10,000 a year of a retaining screw for the shin of a prosthetic leg, two to a leg.

A 10 mm pivot pin lies across the shin in two pressed aluminium inserts. Each insert has a flange of 15.5 mm diameter, whose outer face is level with the pin's end. The pin is tapped M6 x 1, 12 mm deep, at both ends.

- Stop the pin from moving endwise and the insert from creeping out.
- The damper's load stays in the pin and never reaches the screw.
- The screw shows on the calf under trousers: nothing may catch, and it may stand out 4 mm at most.
- It is undone for service with a common hand key.
- Sweat, rain and road salt.

To hold pin and insert together, the head has to cover both, so it is 15.5 mm across like the flange. A standard M6 cap screw's head is only 10 mm across, so this one is turned. Its rim is 0.8 thick and a cone rises to 2.8 at the middle, under the 4 mm allowed, so that cloth meets only a low edge and then a slope.

A low head leaves little depth for a key: the 4 mm hexagon is broached 1.8 deep, which keeps 1 mm of floor. Such a shallow socket rounds out in soft steel, and hardened stainless 420 pits and rusts in sweat and road salt. So the screw is stainless 17-4PH, aged to at least 35 HRC (condition H1025) and passivated: it stands salt about as well as 304 and is still hard enough for the socket.

The shank is 10 long in a 12 mm thread, so the head seats before the tip bottoms. A relief groove 1.5 wide under the head lets it pull flat, and the tip is chamfered to start easily. The damper swings at every step and could work the screw loose, so the thread gets thread locker, of a medium grade that cures on stainless steel and that a hand key still breaks.

The part in FreeCAD (millimetres):

```python
"""Pivot screw. Stainless 17-4PH, condition H1025, at least 35 HRC, passivated; fitted with medium thread locker."""

import math

import FreeCAD as App
import Part
from FreeCAD import Vector

RELIEF_DEPTH = 0.7
PIVOT_HEAD_D = 15.5
PIVOT_HEAD_H = 2.8
PIVOT_SCREW_L = 10


def outline(points):
    corners = [Vector(x, 0, z) for x, z in points]
    return Part.Face(Part.makePolygon(corners + corners[:1]))


def groove(shape, z, width, d0, d1):
    """Cuts a ring about Z between two diameters, from z upward."""
    ring = outline([(d0 / 2, z), (d1 / 2, z), (d1 / 2, z + width), (d0 / 2, z + width)])
    return shape.cut(ring.revolve(Vector(0, 0, 0), Vector(0, 0, 1), 360))


def hexagon(across_flats, z, turn=30):
    radius = across_flats / 2 / math.cos(math.radians(30))
    angles = [math.radians(turn + 60 * i) for i in range(6)]
    corners = [Vector(radius * math.cos(a), radius * math.sin(a), z) for a in angles]
    return Part.Face(Part.makePolygon(corners + corners[:1]))


PIVOT_KEY, PIVOT_KEY_DEPTH = 4, 1.8

screw = outline([(0, -PIVOT_SCREW_L), (2.4, -PIVOT_SCREW_L), (3, 0.6 - PIVOT_SCREW_L), (3, 0), (PIVOT_HEAD_D / 2, 0), (PIVOT_HEAD_D / 2, 0.8),
                 (4, PIVOT_HEAD_H), (0, PIVOT_HEAD_H)]).revolve(Vector(0, 0, 0), Vector(0, 0, 1), 360)
screw = groove(screw, -1.5, 1.5, 6 - 2 * RELIEF_DEPTH, 7)
screw = screw.cut(hexagon(PIVOT_KEY, PIVOT_HEAD_H, 0).extrude(Vector(0, 0, -PIVOT_KEY_DEPTH)))

result = screw.removeSplitter()
Part.show(result)
```
